- Holds the shaft seal of an underwater track drive in line with its gearmotor, and locates the motor in the wall of a dry box.
- All lengths run outward from the gearmotor's face.
- Gearmotor: 42 mm across, pilot 25 mm across and 2 mm high, four M4 holes on a 35 mm circle, 8 mm shaft.
- A steel bracket with a 26.4 mm hole lies against the housing at 4 mm; the motor's screws pass through both.
- Box wall: a bore of 26 mm from 10 to 20.5 mm, widening by 0.2 mm toward its outer end. A flat cap plate closes it at 20.5 mm.
- Seals to be held: a lip seal 8 x 16 x 7 mm, flush with the cap, and an O-ring 23 x 2 mm against the bore.
- Outside: pool water at up to 0.3 bar, 0.5 bar in the leak test.
- 60,000 a year.

A lip seal lasts only if it runs true to its shaft, so this piece takes its centre from the gearbox's pilot and not from the box. Six small crush ribs in the pilot's recess give 0.04 mm of grip each, which removes play without a tight moulding tolerance.

I choose PBT with 30 % glass because it hardly swells in water and the seal's seat keeps its size. That seat is 15.96 mm, a light press fit. A 2.5 mm web stands behind the seal.

The O-ring needs no undercut groove. The nose steps down to 23 mm over its last 3 mm, and the cap plate forms the fourth side. In the bore the cord is squeezed by about 20 %.

The flange is 34 mm square and 4 mm thick. Two pins form the recesses from both ends and meet in the shaft's hole, so the mould needs no slides.

CAD program (build123d, mm):

```python
"""Seal housing. Sits on a gearmotor's pilot and holds its shaft seal, so that the two stay in line; its nose locates the motor in the wall of the dry box. The motor's face is z = 0."""

import math
from build123d import *

MOTOR_FACE_Y = 97.5
MOTOR_PCD = 35
SEAL_D = 16
SEAL_H = 7
SEAL_Y = 118
NOSE_D = 26
NOSE_RING = 23
HOUSING_T = 4
MOTOR_PILOT = 25
DRAFT = 0.7


def peg(at, way, d, length, draft=0.0):
    """A boss, stud or hole of diameter d at its foot, which narrows along way by draft."""
    plane = Plane(at, z_dir=way)
    if not draft:
        return Solid.make_cylinder(d / 2, length, plane)
    return Solid.make_cone(d / 2, d / 2 - length * math.tan(math.radians(draft)), length, plane)


def outline(points, plane=Plane.XY):
    return Wire.make_polygon([plane.from_local_coords(p) for p in points])


def rounded(x0, x1, y0, y1, z, r):
    wire = outline([(x0, y0, z), (x1, y0, z), (x1, y1, z), (x0, y1, z)])
    return wire.fillet_2d(r, wire.vertices()) if r else wire


def pad(x0, x1, y0, y1, z0, z1, r=0.0, draft=DRAFT):
    """A block with round corners that has these sizes at z0 and narrows toward z1 by draft."""
    d = abs(z1 - z0) * math.tan(math.radians(draft))
    x0, x1, y0, y1 = min(x0, x1), max(x0, x1), min(y0, y1), max(y0, y1)
    return Solid.make_loft([rounded(x0, x1, y0, y1, z0, r), rounded(x0 + d, x1 - d, y0 + d, y1 - d, z1, r and r - d)], ruled=True)


def polar(r, angle, centre=(0, 0)):
    return centre[0] + r * math.cos(math.radians(angle)), centre[1] + r * math.sin(math.radians(angle))


def ring_of(solid, count, first=0.0):
    return [solid.rotate(Axis.Z, first + 360 * k / count) for k in range(count)]


UP = (0, 0, 1)
DOWN = (0, 0, -1)
HOUSING_L, HOUSING_HALF, HOUSING_STEP = SEAL_Y - MOTOR_FACE_Y, 17, 3

r, seal, end, pilot_r = NOSE_D / 2, SEAL_D / 2 - 0.02, HOUSING_L, MOTOR_PILOT / 2 + 0.2
with BuildPart() as housing:
    add(pad(-HOUSING_HALF, HOUSING_HALF, -HOUSING_HALF, HOUSING_HALF, 0, HOUSING_T, 4.5, 1))
    with BuildSketch(Plane.XZ):
        Polygon((0, HOUSING_T), (r, HOUSING_T), (r - 0.12, end - HOUSING_STEP - 0.3), (r - 0.4, end - HOUSING_STEP), (NOSE_RING / 2, end - HOUSING_STEP),
                (NOSE_RING / 2, end - 0.5), (NOSE_RING / 2 - 0.4, end), (0, end), align=None)
    revolve(axis=Axis.Z)
    with BuildSketch(Plane.XZ):
        Polygon((0, 0), (pilot_r + 0.3, 0), (pilot_r, 0.3), (pilot_r, 2.2), (10, 2.2), (9.9, end - SEAL_H - 2.5), (4.5, end - SEAL_H - 2.5), (4.5, end - SEAL_H),
                (seal, end - SEAL_H), (seal, end - 1), (seal + 0.5, end), (0, end), align=None)
    revolve(axis=Axis.Z, mode=Mode.SUBTRACT)
    add(ring_of(peg((MOTOR_PILOT / 2 + 0.46, 0, 2.2), DOWN, 1, 1.8), 6))  # crush ribs centre it without play
    add([peg((*polar(MOTOR_PCD / 2, 45 + 90 * k), 0), UP, 4.4, HOUSING_T) for k in range(4)], mode=Mode.SUBTRACT)

result = housing.part
```
